- A die on its subplate rolls onto a floor stand. Five upright guide rollers along each side keep it straight, and this piece carries one such row.
- Datum: the middle of the row, on top of the bed below.
- Bed: welded to the stand, 50 wide, 1,030 long, with M12 threads on its centreline at ±117 and ±387.
- Roller posts: at 0, ±235 and ±470. Each has a spigot 21.8 across and 15 long under a 56 mm shoulder, which must sit 25 above the bed. The posts are steel and stay on this piece for good.
- Side load: 4 kN on an end roller, 66 above the bed. This is an 8 kN push with all the resistance on one rail.
- The two rows must be set to gauge after the stand is welded.
- Dry hall, 20 a year.

Setting to gauge after welding rules out welding the posts to the stand itself. I put them on a separate bar that is screwed down. Four M12 screws in 13.5 holes let it shift 0.75 either way before they are tightened.

The bar is S235 flat, 60 × 25, sawn to 1,030 and drilled. The 25 puts the shoulders at their height without any milling, and 60 gives the 56 mm shoulders full support.

Each post drops into a 22 mm hole drilled right through. Its spigot fills the upper 15, and the 10 left below is room to weld it from underneath while the bar is loose.

An end roller pushed with 4 kN tips the bar with 4 × 66 = 264 Nm. Over the 25 mm from screw to bed edge that is 10.6 kN, well within one M12's preload. The outer screws stand only 83 from the end posts for this reason.

CAD program (FreeCAD, mm):

```python
"""Stand guide bar. z = 0 is the underside of the 25 mm bed, so the brief's datum lies at z = 25 and the bar's top at z = 50."""

import FreeCAD as App
import Part
from FreeCAD import Vector

CLEAR = {3: 3.4, 4: 4.5, 5: 5.5, 6: 6.6, 8: 9, 10: 11, 12: 13.5, 16: 17.5}
GUIDE_PITCH = 235
GUIDES = 5
GUIDE_BAR = (60, 50)
STAND_GUIDE_BAR = (-515, 515)
GUIDE_SPOTS = [((k - (GUIDES - 1) / 2) * GUIDE_PITCH, 0) for k in range(GUIDES)]
GUIDE_BED, GUIDE_BAR_SCREWS = (50, 25), [(s * x, 0) for s in (-1, 1) for x in (117, 387)]


def block(x0, x1, y0, y1, z0, z1):
    return Part.makeBox(x1 - x0, y1 - y0, z1 - z0, Vector(x0, y0, z0))


def holes(shape, d, start, end, spots):
    return shape.cut([Part.makeCylinder(d / 2, end - start, Vector(u, v, start)) for u, v in spots])


def guide_bar(ends, underside=0):
    bar = block(*ends, -GUIDE_BAR[0] / 2, GUIDE_BAR[0] / 2, underside, GUIDE_BAR[1])
    return holes(bar, 22, underside, GUIDE_BAR[1], GUIDE_SPOTS)


def make_stand_guide_bar():
    bar = guide_bar(STAND_GUIDE_BAR, GUIDE_BED[1])
    return holes(bar, CLEAR[12], GUIDE_BED[1], GUIDE_BAR[1], GUIDE_BAR_SCREWS)


result = make_stand_guide_bar()
Part.show(result)
```
